A machining centre's column reaches over the table with a horizontal arm. This part is one side wall of column and arm; two stand 270 mm apart inside.

Datum: bed front, floor.
- The column stands from 1,700 to 2,400 mm back, on a base plate at 854 mm height. The arm's tip is 330 mm before the bed front.
- The arm's underside is at 1,245 mm, for clearance over the work. A 15 mm roof lies at 1,640 mm, and a 15 mm floor joins the walls at the bottom.
- Two rail seats, 60 mm wide, lie on the outer face at 1,310 and 1,590 mm height, from 320 mm before the bed front to 1,980 mm behind it.
- Two tool carriages together load the arm with 6,870 N, 1,800 mm before the column. Sag there: at most 0.2 mm.
- 120 a year.

The corner between arm and column carries the full bending moment, so I cut the whole L from one plate, with no butt joint in that corner. It is S235, 15 mm thick, laser-cut, 2,730 mm long. The arm part is 395 mm deep and the column part 786 mm high.

On its own, a wall with half the load would sag 3,435 × 1,800³ / (3 × 210,000 × 7.7 × 10⁷) = 0.41 mm, twice the limit. Welded to floor and roof as a closed box, the pair sags about 0.12 mm.

Both rail seats lie fully on the plate, with 35 mm left below the lower one and 20 mm above the upper one. The plate has no holes for the rails, because the seats carry the threads. It is therefore the same from both sides and serves as left or right wall. The column part has one 200 mm hole.

CAD program (build123d, mm):

```python
"""Arm cheek. One flank of column and arm."""

from build123d import *

X = Vector(1, 0, 0)
Y = Vector(0, 1, 0)
CUT = Mode.SUBTRACT
PLATE = 15
GRIND = 0.5  # what the grinder takes off a seat
GUIDE = {25: (23, 22, 6, 9, 48, 84, 40, 35, 35, 8), 30: (28, 26, 8, 12, 60, 100, 45, 40, 40, 10), 35: (34, 29, 8, 12, 70, 138, 55, 72, 50, 12)}
REAR_BEAM_TOP = 720
STRIP_T = 50 - GRIND
X_RAIL_Z = REAR_BEAM_TOP + STRIP_T
BASE_T = 30 - GRIND
BASE_Z = X_RAIL_Z + GUIDE[35][6]
BASE_TOP = BASE_Z + BASE_T
ARM_Z = (1245, 1640)
ARM_TIP = -330
COLUMN_Y = (1700, 2400)


def about(size, middle=0):
    return (middle - size / 2, middle + size / 2)


def rods(d, points, way, length, mode=Mode.ADD):
    """Round bodies that start at the points and run along way."""
    with Locations(*[Plane(p, z_dir=way) for p in points]):
        Cylinder(d / 2, length, align=(Align.CENTER, Align.CENTER, Align.MIN), mode=mode)


def holes(d, points, way, depth):
    rods(d, points, way, depth, CUT)


def outline(corners, radius=0):
    with BuildSketch() as face:
        Polygon(*corners, align=None)
        if radius:
            fillet(face.vertices(), radius)
    return face.sketch


def along(axis, sketch, limits, mode=Mode.ADD):
    """Extrudes a sketch between limits on an axis; it is drawn in (y, z), (x, z) or (x, y)."""
    plane = Plane.YZ if axis == X else Plane.XZ if axis == Y else Plane.XY
    extrude(Pos(axis * min(limits)) * (plane * sketch), amount=abs(limits[1] - limits[0]), dir=axis, mode=mode)


with BuildPart() as cheek:
    along(X, outline([(ARM_TIP, ARM_Z[0]), (COLUMN_Y[0], ARM_Z[0]), (COLUMN_Y[0], BASE_TOP), (COLUMN_Y[1], BASE_TOP), (COLUMN_Y[1], ARM_Z[1]), (ARM_TIP, ARM_Z[1])]), about(PLATE))
    holes(200, [(-PLATE / 2, sum(COLUMN_Y) / 2, 1080)], X, PLATE)

result = cheek.part
```
